Both ends of the inner tube of a telescoping crossbar need closing, and one of them also needs guiding. The tube is 19 mm across with a 16.6 mm bore; its inner end slides 156 mm along a 19.6 mm bore each time the walking frame is folded. Taking the tube's end as datum, a spring inside begins 13 mm in at the guided end; at the other end an 8 mm pivot crosses the tube, centred 18 mm in. If someone lifts the frame by the crossbar, the guided end is pressed sideways with about 50 N. The plug is fitted by hand, must stay in without glue, and has to cope with the spread of bought tube. Two go into each frame, 100,000 a year in all.

I make one plug for both ends, injection moulded in HDPE, which slides well on aluminium and is soft enough to push in by hand.

The head is 19.2 mm across, 0.2 mm more than the tube. In the 19.6 mm bore it touches first, so the tube's cut edge never scrapes. It is 2.5 mm high, with a domed face that leads it along.

Below the head, a short neck 0.1 mm over the bore centres the plug. Three thin ribs do the holding. They are 17.1 mm across, 0.5 mm wider than the bore, and bend back as the plug goes in, so that they resist being pulled out. Because they bend, they also take up the tube's tolerance, which a solid shank would not.

The shank reaches 12 mm in, 1 mm short of the spring and, at the other end, 2 mm short of the pivot. It is a hollow cup with a 1.2 mm wall, which moulds without sinks. The ring where the neck meets the head is thicker, about 3 mm, and may sink a little. A shallow dip in the dome does no harm, but the mould must allow for it at the neck and at the rim of the head, which have to come out at 16.7 mm and 19.2 mm. Everything is round, so the plug fits in any position.

The model, in CadQuery:

```python
"""Inner plug."""

import math

import cadquery as cq

WALL = 1.2                              # all aluminium tube
PLUG_L, PLUG_HEAD, PLUG_WALL = 12, 2.5, 1.2
RIBS, RIB_PITCH, RIB_H, RIB_T = 3, 3, 1.6, 0.9      # of a plug
INNER_D = 19
PRESS = 0.1
PLAY = 0.2
RIB_SQUEEZE = 0.5
tube_d = INNER_D

head, bore = (tube_d + PLAY) / 2, tube_d / 2 - WALL
neck, shank, rib = bore + PRESS / 2, bore - RIB_H, RIB_H + RIB_SQUEEZE / 2

# domed top: centred on the axis, through the rim of the head
rise = PLUG_HEAD - PLUG_WALL
dome_r = (head**2 + rise**2) / (2 * rise)
half = math.asin(head / dome_r) / 2
dome_mid = (dome_r * math.sin(half), PLUG_HEAD - dome_r * (1 - math.cos(half)))

profile = (
    cq.Workplane("XZ")
    .moveTo(0, PLUG_HEAD)
    .lineTo(0, PLUG_HEAD - PLUG_WALL)
    .lineTo(shank - PLUG_WALL - 0.1, 0.6)
    .lineTo(shank - PLUG_WALL + 0.1, -PLUG_L)
    .lineTo(shank, 0.3 - PLUG_L)
)
for k in range(RIBS):
    z = 1 + k * RIB_PITCH - PLUG_L
    profile = (
        profile.lineTo(shank, z - 0.3)
        .lineTo(shank + rib, z)
        .lineTo(shank + rib, z + RIB_T)
        .lineTo(shank, z + RIB_T + 0.1)
    )

result = (
    profile.lineTo(shank, -1.5)
    .lineTo(neck, -1)
    .lineTo(neck, 0)
    .lineTo(head, 0.05)
    .lineTo(head, PLUG_WALL)
    .threePointArc(dome_mid, (0, PLUG_HEAD))
    .close()
    .revolve(360, (0, 0), (0, 1))
)
```
